One of two upright ribs that hang a drone's body from its wing tubes.

- Datum: x aft from the nose, y from the centreline, z from the ground. Inner face at y 106.
- Ends: bonded between frames whose faces are at x 774.5 and x 1190.
- Wing sleeves pass through along y: 41.4 mm diameter at x 965, z 443, and 17.4 mm at x 1075, z 440.
- Above: the deck's underside is at about z 482 from x 775 to 965, z 475 at x 1075 and z 469 at x 1190.
- Below: fuel tank and straps reach z 404.4.
- A tray clip is bonded to the inner face at x 929 to 942, z 408 to 428.
- A 5 mm lead crosses at x 894, z 455, and a 4 mm hose at x 1040, z 440.
- Load: 40 kg at 3 g over two ribs, about 600 N each.
- 200 a year.

Two sleeves, two frames and the deck set the outline, and the load is modest. I use 4 mm plywood, cut by laser. At the main sleeve the bearing pressure is 600 / (41.4 × 4) = 3.6 MPa.

The lower edge is straight at z 406, which clears the tank's straps by 1.6 mm and still backs the whole tray clip. The upper edge follows the deck, 0.8 mm below it. Both ends stop 0.1 mm short of the frames for glue.

The sleeve holes are 0.2 mm larger than the sleeves, so the tubes slide in and the gap fills with epoxy. About 16 mm of wood remains below the main hole.

Three rounded slots take out weight between the loaded places. The front one, 120 × 34 mm, passes the lead, and the one behind the main sleeve passes the hose. The front slot ends at x 922, ahead of the clip's bond.

The part in build123d (millimetres):

```python
"""Centre rib. It carries the wing's sleeves between two frames.

Drawn flat: x aft from the nose, y the height from the ground, z the thickness, from 0.
"""

import functools
import math
from build123d import *

BOND = 0.1  # epoxy line between a skin and what lies in it
PLAY = 0.1  # a side, round tubes, tabs and tongues
POD_ROWS = [  # x, half width at the chine, top, keel
    (0, 0, 311, 311), (15, 29, 353, 299), (50, 68, 397, 285), (110, 110, 442, 270), (200, 148, 485, 255),
    (320, 173, 511, 246), (470, 182, 515, 244), (620, 182, 505, 244), (770, 176, 497, 244), (900, 168, 496, 245),
    (1100, 155, 493, 249), (1280, 131, 485, 261), (1430, 96, 471, 279)]
POD_FULLNESS = {1: 2.2, -1: 3}  # above and below the chine; 2 is an ellipse
POD_LEAN, POD_WALL = 8, 1.5
SEAM_X = 770
CHINE_RISE = 9  # the chine climbs from the nose to the wing at this angle
FAIRING_ROWS = [  # y, leading edge, trailing edge, height above and below the wing's plane
    (60, 776, 1426, 54, 76), (100, 777, 1394, 51, 76), (130, 779, 1350, 48, 72), (150, 784, 1318, 46, 58),
    (170, 794, 1291, 44, 38), (185, 805, 1277, 43, 28), (200, 815, 1267, 42.5, 22), (220, 823, 1260, 42, 19)]
FRAMES = {"nose": (184, 6), "bay": (500, 6), "seam": (765.5, 9), "tank": (1190, 4), "fire": (1421, 9)}  # front face, thickness
CENTRE_RIB_Y = 106
CENTRE_RIB_T = 4
CENTRE_RIB_Z = 406
WING_Z = 433
SKIN = 1
WING_LE, WING_TE = (808, 0.0725), (1263, -0.027)  # x at the centre line, and its rise for each mm of span
WING_HIGH = {1: 0.098, -1: 0.042}  # of the chord, above and below the wing's plane
ROOT_Y = 240
JOINERS = {"main": (965, 10, 40), "rear": (1075, 7, 16)}  # x, z, diameter
SLEEVE_WALL = 0.6


def tan(degrees):
    return math.tan(math.radians(degrees))


def sin(degrees):
    return math.sin(math.radians(degrees))


def cos(degrees):
    return math.cos(math.radians(degrees))


def steps(a, b, count):
    return [a + (b - a) * k / (count - 1) for k in range(count)]


def straight(rows, t):
    """The row at t, on straight lines between the rows."""
    a, b = next(((a, b) for a, b in zip(rows, rows[1:]) if t <= b[0]), rows[-2:])
    return [u + (v - u) * (t - a[0]) / (b[0] - a[0]) for u, v in zip(a[1:], b[1:])]


def fair(rows, t):
    """The row at t, on smooth curves through the rows that never overshoot them."""
    k = next((k for k in range(len(rows) - 1) if t <= rows[k + 1][0]), len(rows) - 2)

    def rate(j):
        a, b = rows[min(max(j, 0), len(rows) - 2)], rows[min(max(j, 0), len(rows) - 2) + 1]
        return [(v - u) / (b[0] - a[0]) for u, v in zip(a[1:], b[1:])]

    def slope(j):
        return [2 * p * q / (p + q) if p * q > 0 else 0 for p, q in zip(rate(j - 1), rate(j))]

    h = rows[k + 1][0] - rows[k][0]
    s = (t - rows[k][0]) / h
    return [(1 + 2 * s) * (1 - s) ** 2 * a + s * (1 - s) ** 2 * h * p + s * s * (3 - 2 * s) * b + s * s * (s - 1) * h * q
            for a, b, p, q in zip(rows[k][1:], rows[k + 1][1:], slope(k), slope(k + 1))]


def parallel(outline, t, off):
    """The section outline(t) of a body, moved outward by off, square to the body's surface."""
    here, there, moved = outline(t), outline(t + 0.01), []
    for k, (p, q) in enumerate(zip(here, there)):
        a, b = here[max(k - 1, 0)], here[min(k + 1, len(here) - 1)]
        nu, nv = (b[1] - a[1]) / math.dist(a, b), (a[0] - b[0]) / math.dist(a, b)
        reach = off * math.hypot(1, ((q[0] - p[0]) * nu + (q[1] - p[1]) * nv) / 0.01)
        moved.append((p[0] + nu * reach, p[1] + nv * reach))
    return moved


def to_level(p, q, level):
    """Where the line from q through p reaches the level."""
    return (p[0] + (q[0] - p[0]) * (level - p[1]) / (q[1] - p[1]), level)


def spline(points):
    return Edge.make_spline([Vector(p) for p in points], parameters=list(range(len(points))))


def ring(*runs):
    """A closed wire: each run of points is a spline, and straight lines join one run to the next."""
    edges = []
    for run, following in zip(runs, runs[1:] + runs[:1]):
        if len(run) > 1:
            edges.append(spline(run))
        if math.dist(run[-1], following[0]) > 1e-6:
            edges.append(Edge.make_line(run[-1], following[0]))
    return Wire(edges)


def chine(x):
    return WING_Z - max(SEAM_X - x, 0) * tan(CHINE_RISE)


def pod_row(x):
    return fair([(math.sqrt(row[0]), *row[1:]) for row in POD_ROWS], math.sqrt(x))


def arch(half, high, fullness, lean, count):
    """Points over a superelliptic arch whose sides lean in."""
    points = []
    for angle in steps(0, 180, count):
        r = (abs(cos(angle)) ** fullness + abs(sin(angle)) ** fullness) ** (-1 / fullness)
        points.append(((half - min(high * tan(lean), half / 2) * r * sin(angle)) * r * cos(angle), high * r * sin(angle)))
    return points


@functools.cache
def pod_line(x, side, inset=0, past=0, count=25):
    """(y, z) over the upper (1) or lower (-1) half of the pod at x, inset from its skin, ending past the chine."""
    def outline(at):
        half, top, keel = pod_row(at)
        high = top - chine(at) if side > 0 else chine(at) - keel
        return [(y, h + side * chine(at)) for y, h in arch(half, high, POD_FULLNESS[side], POD_LEAN, count)]

    points, level = parallel(outline, x, -inset), side * chine(x) - past
    points[0], points[-1] = to_level(points[0], points[1], level), to_level(points[-1], points[-2], level)
    return [(y, side * h) for y, h in points]


def pod_z(x, y, side, inset=0):
    return straight(pod_line(x, side, inset, 0, 181)[::-1], y)[0]


def thickness(s):
    """An aerofoil's height at the share s of its chord; 1 at its thickest."""
    return 10.25 * (0.2969 * s ** 0.5 - 0.126 * s - 0.3516 * s ** 2 + 0.2843 * s ** 3 - 0.1036 * s ** 4) * (1 - 0.3 * s * s)


def foil(lead, trail, high, end=1, start=0, count=17):
    """(x, height) over one face, from the share end of the chord forward to the share start."""
    shares = [end * (1 - cos(angle)) for angle in steps(90, math.degrees(math.acos(1 - start / end)), count)]
    return [(lead + s * (trail - lead), high * max(thickness(s), 0)) for s in shares]


def foil_face(outline, t, off):
    """The face outline(t) moved out by off. If it reaches the leading edge, that stays on the chord."""
    points = parallel(outline, t, off)
    (x0, high), (x1, _) = outline(t)[-1], outline(t + 0.01)[-1]
    return points if high else points[:-1] + [(x0 - off * math.hypot(1, (x1 - x0) / 0.01), 0)]


def edges_at(y):
    return WING_LE[0] + WING_LE[1] * y, WING_TE[0] + WING_TE[1] * y


def fairing_line(y, side, inset=0, end=1):
    """One face of the wing root's blend at y, inset from its skin."""
    def wing_row(at):
        lead, trail = edges_at(at)
        return (at, lead, trail, *(WING_HIGH[s] * (trail - lead) for s in (1, -1)))

    def outline(at):
        lead, trail, upper, lower = fair(FAIRING_ROWS + [wing_row(ROOT_Y), wing_row(ROOT_Y + 20)], at)
        return foil(lead, trail, (upper if side > 0 else lower) + SKIN, end)
    return foil_face(outline, y, -inset)


def fairing_z(x, y, side=1, inset=POD_WALL):
    return WING_Z + side * straight(fairing_line(y, side, inset)[::-1], x)[0]


def deck_z(x, y):
    """The height of the deck's inside."""
    return max(pod_z(x, y, 1, POD_WALL), fairing_z(x, y))


def sleeve_d(tube):
    return JOINERS[tube][2] + 2 * PLAY + 2 * SLEEVE_WALL


x0, x1 = sum(FRAMES["seam"]) + PLAY, FRAMES["tank"][0] - PLAY
with BuildPart() as rib:
    with BuildSketch():
        top = [(x, deck_z(x, CENTRE_RIB_Y + CENTRE_RIB_T) - 8 * BOND, 0) for x in steps(x1, x0, 12)]
        add(Face(ring(top, [(x0, CENTRE_RIB_Z, 0)], [(x1, CENTRE_RIB_Z, 0)])))
        for tube, (x, z, _) in JOINERS.items():
            with Locations((x, WING_Z + z)):
                Circle(sleeve_d(tube) / 2 + PLAY, mode=Mode.SUBTRACT)
        with Locations((862, WING_Z + 12)):
            SlotOverall(120, 34, mode=Mode.SUBTRACT)
        with Locations((1024, WING_Z + 8), (1135, WING_Z + 4)):
            SlotOverall(54, 30, mode=Mode.SUBTRACT)
    extrude(amount=CENTRE_RIB_T)

result = rib.part
```
